Needed: 50,000 a year of the part that turns an upright shaft in a toy's leg drive. The shaft ends in a cross axle, 4.8 mm over arms 1.85 mm thick, which stands 3.9 mm out of its bearing tube. A nylon link, 3.9 mm thick, comes from a crank and pushes and pulls with 15 N. Its eye of 3.3 mm lies 13 mm from the shaft's axis, 136° anticlockwise, seen from above, from the arm of the cross that points right. The link's upper face is 0.2 mm below the level where the cross axle begins. At its other end the link sits on the crank's upright pin, with the crank's cam 0.1 mm under it, which keeps the link from dropping. Nothing else keeps it from climbing.

The torque is 15 x 13 = 195 N mm, and the shaft's cross end can take it without a screw. A hub 7.4 mm across and 3.9 mm high uses the axle's whole free length. Less a flare of 0.3 mm at each end, 3.3 mm of the hole bears on the four arms, at about 7 MPa. The hole is 0.04 mm tight, with flared mouths to start it.

The arm is 5.4 mm wide and 2.8 mm thick, and bends at about 10 MPa beside the hub. It lies above the link, and its 3.2 mm pin points down through the eye, so the lever itself keeps the link from climbing off. The cam under the link's other end keeps it from dropping.

The 136° is moulded in between arm and cross hole. The cross fits at four quarter turns, so the assembler still has to choose the right one. Acetal suits the pin, which rubs in nylon, and the shape comes out of a plain two-plate mould.

The model, in build123d:

```python
"""Stride lever. Keyed to the top of the upright shaft; Z is 0 where the cross axle begins."""

from functools import cache
from build123d import *

AXLE_D, AXLE_ARM, AXLE_LEAD = 4.8, 1.85, 0.3
CROSS_LEAD = 0.3  # across: an axle's end narrows by twice this, and the mouth of its hole widens by this
GRIP = 0.04  # of a push fit: twice the sum of the 0.01 to which a brick maker holds each face
BEAM_W, THIN = 7.4, 3.9
JOINT_D = 3.2
LINK_W = 5.4
STRIDE_LEVER_L, STRIDE_LEVER_ANGLE, LEVER_T = 13, 136, 2.8
ON_BASE = (Align.CENTER, Align.CENTER, Align.MIN)


@cache
def peg(diameter, length, lead=AXLE_LEAD):
    """A round pin up from z = 0, with a lead-in at its tip."""
    with BuildPart() as part:
        Cylinder(diameter / 2, length, align=ON_BASE)
        chamfer(part.edges().sort_by(Axis.Z)[-1], lead)
    return part.part


@cache
def cross(less=0.0):
    """Section of a LEGO Technic axle; less GRIP, the hole that holds it."""
    with BuildSketch() as section:
        Rectangle(2 * AXLE_D, AXLE_ARM - less)
        Rectangle(AXLE_ARM - less, 2 * AXLE_D)
        Circle((AXLE_D - less) / 2, mode=Mode.INTERSECT)
    return section.sketch


@cache
def cross_bar(length, less, lead):
    """A bar of cross section up from z = 0, whose ends are narrower by lead."""
    ends = ((0, lead), (AXLE_LEAD, 0), (length - AXLE_LEAD, 0), (length, lead))
    with BuildPart() as part:
        loft([Pos(0, 0, z) * cross(less + narrower) for z, narrower in ends], ruled=True)
    return part.part


def cross_hole(length):
    """What is cut away to grip an axle, centred on z = 0, with a flared mouth at each end."""
    return Pos(0, 0, -length / 2) * cross_bar(length, GRIP, -CROSS_LEAD)


def lever(length):
    """A flat arm on z = 0 from the origin along +X, with a link's pin under its end."""
    with BuildPart() as part:
        with BuildSketch():
            with Locations((length / 2, 0)):
                SlotCenterToCenter(length, LINK_W)
        extrude(amount=LEVER_T)
        with Locations(Pos(length, 0) * Rot(180, 0, 0)):
            add(peg(JOINT_D, THIN))
    return part.part


with BuildPart() as part:
    with Locations(Rot(0, 0, STRIDE_LEVER_ANGLE)):
        add(lever(STRIDE_LEVER_L))
    with Locations((0, 0, THIN / 2)):
        Cylinder(BEAM_W / 2, THIN)
        add(cross_hole(THIN), mode=Mode.SUBTRACT)

result = part.part
```
